- Upper half of a drone's slide-in battery case. Customers pull the pack out by its tail.
- Datum: front centre of the joint with the lower half; y runs to the tail, z up.
- Lower half, ABS: 32.6 mm wide, 88 mm long, 1 mm walls, narrowing to a 20 to 22 mm grip behind y 81. Its rim has an inner rebate 0.5 mm wide and 0.73 mm deep, with a 0.3 mm ridge along the bottom.
- Bay in the craft: 33 mm wide, roof at z 10.
- Cells: 30 mm wide, y 8.9 to 70.9, top at z 7.2. They need a tenth of their 16 mm height to swell. The upper one's tabs leave it in front at x ±7, z 3.2. Two foam pads, 24 x 6 mm and 2.2 mm thick, lie across its top at y 13.9 and 65.9.
- Upright circuit board: y 4.9 to 5.7, 16 mm high. Openings: socket 11 mm wide up to z 4.1 in front; USB 8.2 mm high on the left; lamp on the right.
- The latch below needs a stop at y 83.6, z -0.6.
- It must never open in use.
- 60,000 a year.

A case that must never open, on an ABS rim with a ridge made to melt, calls for an ultrasonic weld, so the lid is moulded in ABS too. Its tongue, 0.45 mm thick and 0.6 mm deep, enters the rebate and melts the ridge; the spare depth takes the melt. The tongue's outer face stands 0.05 mm clear of the rebate's wall all round, the slip fit that this weld needs: a 0.5 mm tongue would lie line to line with that wall, and could bind, or spread the lower half's 0.5 mm lip, before the ridge has melted.

The roof is 1 mm thick with its top at z 9.8, just under the bay's roof. Inside, 8.8 - 7.2 = 1.6 mm is left above the cells, the tenth they need. Only the two foam pads stand in it, squeezed from 2.2 to 1.6 mm to hold the cells down; they lie near the cells' ends, where a pouch swells least. Bulkheads before and behind keep them from sliding. The front one is slotted for their tabs and has buttresses that back the circuit board against the push of plugging in.

Behind y 77 the roof steps down to z 3.9 and becomes the grip. Upright ribs on its flanks and a 1.2 mm ridge on top give fingers a hold. Under the grip a 2.2 mm post reaches down to z -0.6 and stops the latch before it is overbent.

The part in CadQuery (millimetres):

```python
"""Battery lid. The origin is the craft's: the brief's datum lies at y -26.1, z 31.1. x runs to the craft's left, y to the tail, z up."""

import math
import cadquery as cq

WALL, THIN = 1.2, 1.0  # the craft's hull, and the bulkheads and buttresses here; the battery's walls
DRAFT = 0.7
PLAY = 0.1
TUB = [(19.7, -27.5), (20.0, 30)]  # x and y of the battery bay's flank, at its upper edge
TUB_Z = 20.1
BAY_Z = 29
PLUG = (11, 5, 5)
PACK, PACK_FRONT, PACK_Z, PACK_WALL = (32.6, 88, 19.6), TUB[0][1] + WALL + 0.2, TUB_Z + WALL, THIN
PACK_SHOULDER, GRIP_NECK, GRIP_X, GRIP_Z, GRIP_RIB_YS = 51.5, (10, 55), 11, 35, (57.2, 59.6)  # the ribbed grip at its tail
WELD_STEP, WELD_PLAY = 0.6, 0.05  # the tongue's depth; its slip fit in the tray's rebate, a side
CELL, CELL_Y, CELL_PLAY, CELL_TAB_X, CELL_TAB_W = (30, 62, 8), 13.8, 0.25, 7, 3.6  # 803062 pouch cells, with a tenth of their height to swell into
PACK_BOARD, PACK_BOARD_Y, USB, CHARGE_LAMP = (29.6, 16, 0.8), -21.2, (3.2, 8.2), 1.6  # micro USB window; the charging lamp's window
BUTTRESS_XS = (0, -11, 11)  # behind the battery board
LATCH_STOP_Y = 57.5
LEAN = math.tan(math.radians(DRAFT))
FLOOR = BAY_Z + WALL
PACK_SEAM = PACK_Z + PACK[2] / 2
PLUG_Z = FLOOR + PLUG[2] / 2


def block(x0, x1, y0, y1, z0, z1):
    return cq.Workplane("XY", origin=(x0, y0, z0)).box(x1 - x0, y1 - y0, z1 - z0, centered=False)


def rib(x0, x1, y0, y1, root, tip):
    """A drafted rib, of that size at its tip."""
    width, depth, more = abs(x1 - x0), abs(y1 - y0), 2 * LEAN * abs(tip - root)
    return (
        cq.Workplane("XY", origin=((x0 + x1) / 2, (y0 + y1) / 2, root))
        .rect(width + more, depth + more)
        .workplane(offset=tip - root)
        .rect(width, depth)
        .loft(ruled=True)
    )


PACK_REAR = PACK_FRONT + PACK[1]
CELL_FRONT, CELL_REAR = (CELL_Y + end * (CELL[1] / 2 + CELL_PLAY) for end in (-1, 1))
CELL_Z = PACK_Z + PACK_WALL


def pack_plan(wall):
    """The pack's outline at its seam, moved inward by wall."""
    left = [(PACK[0] / 2, PACK_FRONT, 1.5), (PACK[0] / 2, PACK_SHOULDER, 2), (*GRIP_NECK, 1), (GRIP_X, PACK_REAR, 1.5)]
    corners = left + [(-x, y, r) for x, y, r in reversed(left)]
    wire = cq.Wire.makePolygon([cq.Vector(x, y, PACK_SEAM) for x, y, r in corners], close=True)
    for x, y, r in corners:
        point = cq.Vector(x, y, PACK_SEAM)
        wire = wire.fillet2D(r, [v for v in wire.Vertices() if (v.Center() - point).Length < 1e-4])
    plan = cq.Workplane("XY", origin=(0, 0, PACK_SEAM)).add(wire).toPending()
    return plan.offset2D(-wall) if wall else plan


def weld_step(wall, depth):
    """The ultrasonic weld's joint: a tongue on the lid."""
    return pack_plan(wall).extrude(-depth)


def pack_skin(wall=0):
    """The lid, which steps down to the grip, from its seam."""
    body = pack_plan(wall).extrude(PACK[2] / 2 - wall, taper=DRAFT)
    top, floor = PACK_Z + PACK[2] + 1, GRIP_Z - wall
    slope_y = PACK_SHOULDER - 2 - wall * math.sqrt(2)
    step = (
        cq.Workplane("YZ")
        .polyline([(slope_y, top), (slope_y + top - floor, floor), (PACK_REAR + 5, floor), (PACK_REAR + 5, top)])
        .close()
        .extrude(60, both=True)
    )
    return body.cut(step)


def pack_windows():
    """For the blade socket in front, the charging socket on the left and the charging lamp on the right."""
    seam, side = PACK_SEAM - (WELD_STEP + 0.2), PACK[0] / 2
    socket = rib(-PLUG[0] / 2 - PLAY, PLUG[0] / 2 + PLAY, PACK_FRONT - 3, PACK_FRONT + 1.6, seam, PLUG_Z + PLUG[2] / 2 + PLAY)
    usb = rib(side - 1.6, side + 3, PACK_BOARD_Y - USB[0], PACK_BOARD_Y - 0.05, seam, PACK_SEAM + USB[1] / 2)
    lamp = rib(-side - 3, 1.6 - side, PACK_BOARD_Y - CHARGE_LAMP, PACK_BOARD_Y, seam, PACK_SEAM + CHARGE_LAMP)
    return [socket, usb, lamp]


def pack_ribs():
    """The bulkheads before and behind the cells, the front one slotted for their tabs and buttressed against the board; the ribs that grip the board."""
    floor, tip, back = PACK_SEAM + (PACK[2] - PACK_WALL) / 2, PACK_SEAM + PACK_BOARD[1] / 2 - 1, PACK_BOARD_Y + PACK_BOARD[2]
    tab, rim = CELL_Z + 1.5 * CELL[2] + 0.8, PACK_SEAM + PLAY
    front = rib(-20, 20, CELL_FRONT - WALL - PLAY, CELL_FRONT - PLAY, floor, rim)
    for x in (-CELL_TAB_X, CELL_TAB_X):
        front = front.cut(rib(x - CELL_TAB_W / 2, x + CELL_TAB_W / 2, -30, 0, PACK_SEAM - 1, tab))
    rear = rib(-20, 20, CELL_REAR + PLAY, CELL_REAR + PLAY + WALL, floor, rim)
    inside = pack_skin(PACK_WALL * 0.6)
    buttresses = [
        rib(x - WALL / 2, x + WALL / 2, back + 0.15, CELL_FRONT - 0.5, floor, rim if x else PLUG_Z + PLUG[2] / 2)
        for x in BUTTRESS_XS
    ]
    grip = []
    for x in (-5, 3):
        grip.append(block(x, x + 2, PACK_BOARD_Y - 1.05, PACK_BOARD_Y - 0.05, tip, floor))
        grip.append(block(x, x + 2, PACK_BOARD_Y - 1, back + 0.1, PACK_SEAM + PACK_BOARD[1] / 2, floor))
    return [front.intersect(inside), rear.intersect(inside), *buttresses, *grip]


def grip_ribs():
    """Upright ribs on the flanks of the grip."""
    ribs = []
    for y in GRIP_RIB_YS:
        flank = GRIP_NECK[0] + (GRIP_X - GRIP_NECK[0]) * (y - GRIP_NECK[1]) / (PACK_REAR - GRIP_NECK[1])
        for side in (-1, 1):
            ribs.append(rib(side * (flank - 0.5), side * (flank + 0.6), y - 0.45, y + 0.45, PACK_SEAM, GRIP_Z - 0.5))
    return ribs


lid = pack_skin().union(weld_step(PACK_WALL / 2 + WELD_PLAY, WELD_STEP))
for shape in grip_ribs():
    lid = lid.union(shape)
for shape in [pack_skin(PACK_WALL), weld_step(PACK_WALL, WELD_STEP), *pack_windows()]:
    lid = lid.cut(shape)
for shape in pack_ribs():
    lid = lid.union(shape)

# a ridge for the finger on top of the grip, and under it the post that stops the latch
lid = lid.union(rib(-GRIP_X + 2.5, GRIP_X - 2.5, PACK_REAR - 1.5, PACK_REAR - 0.4, GRIP_Z - 0.3, GRIP_Z + 1.2))
post_tip = PACK_SEAM - WELD_STEP
post_height = GRIP_Z - PACK_WALL / 2 - post_tip
post = cq.Solid.makeCone(1.1, 1.1 + LEAN * post_height, post_height, cq.Vector(0, LATCH_STOP_Y, post_tip), cq.Vector(0, 0, 1))
lid = lid.union(cq.Workplane(obj=post))

result = lid
```
